A small safety catch on a doll stroller's rear leg must always return forward by itself, and this spring does that. The leg is an 11 mm tube, and a 4 mm rivet through it, the datum, also carries the catch. The catch's inner room is 11.9 mm wide. Its nose wall leans 35 degrees forward of the leg and lies 5.95 mm from a parallel line through the rivet; it can be pushed 32 mm from the rivet at most. When the catch is pulled back, that wall comes parallel to the leg and leaves only 0.45 mm beside it. Half a newton at the wall is enough. The stroller gets damp, and 200,000 springs are needed a year.

With only 0.45 mm left when the catch is back, a wire coil has no room. I use a leaf of stainless spring steel 301, 0.15 mm thick and 9 mm wide, which flattens against the leg and does not rust.

Two ears with 4.2 mm holes sit on the rivet and a web lies on the front of the leg, so no extra fixing is needed. The ears are 11.5 mm apart outside, 0.2 mm clear of the catch on each side. From the web the leaf curls forward and touches the nose wall about 31 mm from the rivet.

It is blanked from strip and formed on a multi-slide with 108 degrees of curl, of which 84 remain once fitted; the difference is the preload. Flattening it strains the surface by 0.075 x 1.88 / 25 = 0.56%, about 1,070 MPa, so the strip must be spring-hard. At 0.2 mm it would see 1,430 MPa.

CAD program (OpenSCAD, mm):

```openscad
// Catch spring. It lies inside the catch: its ears on the rivet, its web on the rear leg, and the tip of its leaf on the nose wall

$fn = 96;

HOLE = 4.2;

// the catch's leaf spring
STRIP = 0.15;
SPRING_WIDE = 9;
SPRING_ROOT = 4.5;
SPRING_R = 17;
SPRING_TIP = 1.5;
SPRING_CURL = 84;

// its half widths round the leg and across an ear, and its radii
CLIP = 5.6;
EAR = 4;
EAR_R = 3;
EAR_BEND = 0.6;
TIP_R = 1;

eps = 0.01;

// A point on the leaf's bend, or straight ahead of it.
function curl(radius, angle, ahead = 0) = [
    CLIP + STRIP + SPRING_R - radius * cos(angle) + ahead * sin(angle),
    SPRING_ROOT + radius * sin(angle) + ahead * cos(angle)
];

// Section round the leg, with its bends at the web.
module section(half, bend, back) {
    hull() {
        translate([-back, -half])
            square([back, 2 * half]);
        for (side = [-1, 1])
            translate([half - bend, side * (half - bend)])
                circle(r = bend);
    }
}

// Outline across the ears, rounded at their free ends.
module ear_outline() {
    hull() {
        translate([0, -EAR])
            square([CLIP + STRIP + eps, 2 * EAR]);
        for (side = [-1, 1])
            translate([EAR_R - EAR, side * (EAR - EAR_R)])
                circle(r = EAR_R);
    }
}

module clip() {
    difference() {
        intersection() {
            rotate([90, 0, 0])
                linear_extrude(height = 2 * (EAR + eps), center = true)
                    difference() {
                        section(CLIP + STRIP, EAR_BEND + STRIP, EAR + eps);
                        section(CLIP, EAR_BEND, EAR + 2 * eps);
                    }
            linear_extrude(height = 2 * (CLIP + STRIP + eps), center = true)
                ear_outline();
        }
        cylinder(d = HOLE, h = 2 * (CLIP + STRIP + eps), center = true);
    }
}

// Rounds one corner of the leaf's tip.
module tip_cutter() {
    translate(concat(curl(SPRING_R, SPRING_CURL, SPRING_TIP - TIP_R), [SPRING_WIDE / 2 - TIP_R]))
        rotate([90, 0, 90 - SPRING_CURL])
            linear_extrude(height = 4 * STRIP, center = true)
                difference() {
                    square(TIP_R + eps);
                    circle(r = TIP_R);
                }
}

module leaf() {
    difference() {
        linear_extrude(height = SPRING_WIDE, center = true)
            polygon(concat(
                [[CLIP, EAR - eps], [CLIP, SPRING_ROOT]],
                [for (a = [1:SPRING_CURL]) curl(SPRING_R + STRIP, a)],
                [
                    curl(SPRING_R + STRIP, SPRING_CURL, SPRING_TIP),
                    curl(SPRING_R, SPRING_CURL, SPRING_TIP)
                ],
                [for (a = [SPRING_CURL:-1:1]) curl(SPRING_R, a)],
                [[CLIP + STRIP, SPRING_ROOT], [CLIP + STRIP, EAR - eps]]
            ));
        tip_cutter();
        mirror([0, 0, 1])
            tip_cutter();
    }
}

union() {
    clip();
    leaf();
}
```
